The belly of a small toy has a battery door that children must not open without a tool. Positions are from the middle axle, in mm: x left, y rearward.
- The door lies on a flat belly, 5.55 below the axle, between rails 12.7 apart. Behind it, at y 16.05, is a lip 1.6 deep. Above the lip are two slots 2.1 wide and 1.25 high, at x ±5.2. They run from y 13.45 to 17.05, open below as far as the lip, and their floors are sunk 0.15 into it.
- A threaded M1.6 insert is at y -17.2. Its countersunk screw has a 3 mm head and a waist 1.1 across between head and thread.
- The screw must stay with the loose door against a 20 N pull.
- Cells 11.6 across lie above it at y ±8.4. A spring link with 1.5 holes at x ±3, y 0 sits on the door and pushes it down with about 2 N. The belly has a room for it 9.8 wide, 10.4 long and 1 high.
- The toy runs close to the floor, so nothing may stand below the lip.
- 500,000 a year.

One screw is enough if the far end hooks in. Two tabs, 1.8 wide, reach 1.0 past the door's rear edge into the slots, and the screw closes the front.

The door is an ABS moulding, 12.4 wide and 35.4 long, which leaves 0.15 to each rail. It is 1.6 thick, as deep as the lip, and its front corners are rounded by 5.

On the door the tabs are 1.05 thick. Past the rear edge they reach 0.15 lower, 1.2 thick in all, so that they rest on the slots' floors with the door flush; 0.05 of the slots' height is left above them. Tabs with a straight underside would have 0.15 of air under them, and the spring link would push the door's rear down until it stood 0.15 below the lip, where nothing may stand.

The countersink sinks the head flush and leaves a collar 0.5 thick round a 1.3 hole. The M1.6 thread is driven through it once. After that the waist turns freely in the hole and the thread can't fall back out. The collar's shear area is π x 1.6 x 0.5 = 2.5 mm²; at about 23 MPa for ABS it should hold up to 58 N, less what the thread took on its way in. A pull test must show the 20 N asked.

Two pegs, 1.4 across, pass through the spring link. Their ends are melted into heads 2.6 across, so the link stays on the door when the cells are changed.

CAD program (CadQuery, mm):

```python
"""Cell door."""

import cadquery as cq

SIDES = (1, -1)  # left, right
WALL = 1.1
BELLY_Z = -5.55
STRIP_T = 0.12
BRIDGE_PEG_X = 3
PEG_D = 1.4
PEG_HEAD_D = 2.6
PEG_HEAD_H = 0.6
DOOR_W = 12.4
DOOR_T = 1.6
DOOR_YS = (-19.5, 15.9)
DOOR_NOSE_R = 5
DOOR_L, DOOR_SCREW_Y = DOOR_YS[1] - DOOR_YS[0], -17.2
TAB_X, TAB_W, TAB_H, TAB_REACH = 5.2, 1.8, 1.05, 1
TAB_DROP = 0.15  # past the door's rear edge the tabs reach so much lower, onto the slots' floors
DOOR_SCREW = (1.6, 0.35, 5, 3, 0.95)  # captive screw M1.6 x 5 with an ISO 7046 head: thread, pitch, length, head, its height
DOOR_HOLE_D = 1.3


def peg(staked):
    """It passes through a contact strip, over which its end is heat-staked into a head."""
    height = STRIP_T + PEG_HEAD_H * (1 if staked else (PEG_HEAD_D / PEG_D) ** 2)
    stud = cq.Workplane("XY").circle(PEG_D / 2).extrude(height)
    if staked:
        stud = stud.union(cq.Workplane("XY", origin=(0, 0, STRIP_T)).circle(PEG_HEAD_D / 2).extrude(PEG_HEAD_H))
    return stud


staked = True  # the pegs as melted over the link; the mould is made with False, for plain pegs 2.2 high

thread, *_, head_h = DOOR_SCREW
door = (
    cq.Workplane("XY", origin=(0, DOOR_YS[0], BELLY_Z - DOOR_T))
    .box(DOOR_W, DOOR_L, DOOR_T, centered=(True, False, False))
    .edges("|Z and <Y")
    .fillet(DOOR_NOSE_R)
)

tab_points = [(side * TAB_X, 0) for side in SIDES]
door = door.union(  # tabs that hook over the lip
    cq.Workplane("XY", origin=(0, DOOR_YS[1] - WALL, BELLY_Z))
    .pushPoints(tab_points)
    .box(TAB_W, WALL + TAB_REACH, TAB_H, centered=(True, False, False))
)
door = door.union(  # their thicker ends, which keep the door flush
    cq.Workplane("XY", origin=(0, DOOR_YS[1], BELLY_Z - TAB_DROP))
    .pushPoints(tab_points)
    .box(TAB_W, TAB_REACH, TAB_H + TAB_DROP, centered=(True, False, False))
)

# the collar under the countersink holds the screw by its waist
door = (
    door.faces("<Z")
    .workplane(origin=(0, DOOR_SCREW_Y, BELLY_Z - DOOR_T))
    .cskHole(DOOR_HOLE_D, thread + 2 * head_h, 90, depth=2 * DOOR_T)
)

for side in SIDES:
    door = door.union(peg(staked).translate((side * BRIDGE_PEG_X, 0, BELLY_Z)))

result = door
```
